- Sill along the side of a robot's battery bay, on the floor plate between two corner posts. Used on both sides.
- Posts: 154 mm apart. All positions below are from the middle between them.
- Floor plate: 4.5 holes at ±30, for M4 screws from below.
- Side cover on the outer face: M4 screws at -56 and +54, 10 above the floor.
- On top, an M4 screw at 0 stops the battery's tray on one side; on the other an M4 thumb screw at +16 locks it.
- Space: 21 wide between the tray's guides and the cover, 21 high under the tray. On the thumb screw's side a 1 mm wear strip goes on top.
- When the battery is drawn out, up to 200 N rests on the top face.
- 60 pieces a year; dry and indoors.

M4 screws come from three sides, at places that differ from left to right. Drilled and tapped bar would need two versions, or spare holes. I take 20 x 20 T-slot profile in 6063-T6 instead: slot nuts give a thread anywhere along each face, and the only work is a saw cut.

The length is 153, half a millimetre short at each end, so the rail never forces the posts apart. The 20 mm section leaves 1 mm to the tray's guides, and with the wear strip on top it comes level with the tray.

The rail lies on the floor plate along its whole length, so the 200 N press straight through it and don't bend it. The lips of the slot, 2 mm thick, take the pull of the M4 screws.

The ends need no threads, since the two screws from below hold it.

The part in CadQuery (millimetres):

```python
"""Side rail. z runs along it from one end, so the middle between the posts is at z = 76.5."""

import cadquery as cq

SHEET = 2
SEAM = 0.5  # between panels, and wherever a cut edge must stay clear
BAY_FRONT = -45
BAY_BACK = 155
PROFILE, SLOT, LIP, SLOT_DEPTH, SLOT_INSIDE = 20, 6, 2, 6.5, 12  # 20 x 20 T-slot profile, slot 6
POST_Y = (BAY_FRONT + 2 * SHEET + PROFILE / 2, BAY_BACK - SHEET - PROFILE / 2)
RAIL_LENGTH = POST_Y[1] - POST_Y[0] - PROFILE - 2 * SEAM
PITCH = {3: 0.5, 4: 0.7, 5: 0.8, 6: 1, 12: 1.75}


def profile_points():
    """The outline of the T-slot profile."""
    face, core = PROFILE / 2, PROFILE / 2 - SLOT_DEPTH
    half = [(face - 0.5, face), (SLOT / 2, face), (SLOT / 2, face - LIP), (SLOT_INSIDE / 2, face - LIP), (SLOT_INSIDE / 2, SLOT_INSIDE / 2 + 1), (core - 1, core)]
    side = half + [(-x, y) for x, y in half[::-1]]
    return side + [(-y, x) for x, y in side] + [(-x, -y) for x, y in side] + [(y, -x) for x, y in side]


length = RAIL_LENGTH

result = (
    cq.Workplane("XY")
    .polyline(profile_points())
    .close()
    .extrude(length)
    .faces(">Z")
    .workplane()
    .hole(5 - PITCH[5])
)
```
